A rocker arm that carries a wheel and a castor swings a few degrees on this pin, which passes through the arm and then a fixed steel block with a 14 mm reamed bore, 25 mm long. Arm and bush flanges together are 22 mm wide and need 0.6 mm of play over the whole stack; the bushes also have a 14 mm bore, and the floor's 202 N, tripled in shocks, acts 53 mm outboard of the block's face. A wheel turns 9 mm beyond the outer bush flange, a battery stands 7.8 mm beyond the block's inner face, the pin must come out for service, floors are wet with disinfectant, and 2,000 are needed a year.

The pin works as a cantilever, with its highest moment at the block's face: 202 × 53 = 10.7 N m. At 13.95 mm diameter that is 40 MPa, and 120 MPa in a threefold shock. Stainless 303 carries this and turns freely from bar. It withstands wet floors better than plain steel, but whether the disinfectant pits it is to be tested.

A head of 19 x 2.5 mm bears on the outer bush flange and stays clear of the wheel. The grip is 25 + 22 + 0.6 = 47.6 mm.

The groove for a retaining clip follows at the inner end, 1.25 wide and 10 in diameter. It lies beyond the block, where the pin no longer bends, so the thin section costs no strength. The pin ends 3.75 mm past the grip, clear of the battery, with a 0.6 mm chamfer to find the bores.

The part in CadQuery (millimetres):

```python
"""Pivot pin. The underside of its head is z = 0."""

import cadquery as cq

ARM_W = 20
PIN_D = 14
BUSH_FLANGE = 1
ARM_PLAY = 0.2
BLOCK_W = 25

PIN_R, PIN_HEAD, PIN_CHAMFER, GROOVE_D, GROOVE_W = PIN_D / 2 - 0.025, (19, 2.5), 0.6, 10, 1.25  # groove for DIN 6799 10
PIN_GRIP = BLOCK_W + ARM_W + 2 * BUSH_FLANGE + 3 * ARM_PLAY
PIN_END = PIN_GRIP + GROOVE_W + 2.5

head, high = PIN_HEAD
pin = (
    cq.Workplane("XY")
    .workplane(offset=-high)
    .circle(head / 2)
    .extrude(high)
    .faces(">Z")
    .workplane()
    .circle(PIN_R)
    .extrude(PIN_END)
    .faces(">Z")
    .edges()
    .chamfer(PIN_CHAMFER)
)
groove = (
    cq.Workplane("XY")
    .workplane(offset=PIN_GRIP)
    .circle(head / 2)
    .circle(GROOVE_D / 2)
    .extrude(GROOVE_W)
)

result = pin.cut(groove)
```
